- Part of a sheet steel cabinet door: it carries the lug of the stay that stops the door when fully open.
- Datum: the door's inner face, on its middle line. Two upright hat-section ribs of 1.5 mm steel are welded there at 178 mm left and right. Each is 12 mm high, with a crown 22 mm wide and flanges 42 mm wide overall.
- The lug sits 12 mm off the door's sheet on two M6 weld studs, 28 mm apart in a level line, centred 117 mm toward the hinge.
- A push of 50 N on the open door's edge pulls the stay with 360 N: about 335 N along the door and 130 N away from it, 31.5 mm below the studs and 32 mm off the door's sheet.
- Indoors; painted with the door.
- 600 a year.

The stay's pull would dent a plain door sheet, so it has to reach the two ribs. A bar across the door between them does that.

I use the ribs' own section, a hat 12 mm high with a 22 mm crown in 1.5 mm DC01. Its crown then lies at the lug's 12 mm seat, and its 16 mm flat takes the M6 studs. The length is 334 mm, exactly from web to web of the ribs.

The ribs' flanges are in the way at both ends. The brace is therefore coped there, 10.5 mm long and 3.5 mm high, so that its webs and crown pass over the flanges and can be welded to the ribs' webs. Its own flanges are welded to the door.

The strip is laser cut with its copes and bent on the brake. The thin crown under the studs is the point to test.

The part in CadQuery (millimetres):

```python
"""Door brace. The ribs' section. Its ends are coped over their flanges and welded to their webs."""

import cadquery as cq

SHEET = 1.5
BEND = 2 * SHEET  # outside radius
RIB_CROWN = 22
RIB_W = 42
RIB_H = 12
RIB_X = 178


def hat(crown, width, height):
    """The section of a hat stiffener that stands on z = 0."""
    leg, top = crown / 2 - SHEET, height - SHEET
    return (
        cq.Workplane("YZ")
        .moveTo(0, height)
        .hLineTo(crown / 2 - BEND)
        .tangentArcPoint((BEND, -BEND))
        .vLineTo(BEND)
        .tangentArcPoint((SHEET, -SHEET))
        .hLineTo(width / 2)
        .vLineTo(0)
        .hLineTo(leg + BEND)
        .tangentArcPoint((-BEND, BEND))
        .vLineTo(top - SHEET)
        .tangentArcPoint((-SHEET, SHEET))
        .hLineTo(0)
        .mirrorY()
    )


copes = (
    cq.Workplane("XY")
    .pushPoints([(-RIB_X, 0), (RIB_X, 0)])
    .box(RIB_W + 1, RIB_W, BEND + 0.5, centered=(True, True, False))
)

brace = hat(RIB_CROWN, RIB_W, RIB_H).extrude(RIB_X - RIB_CROWN / 2, both=True).cut(copes)

result = brace
```
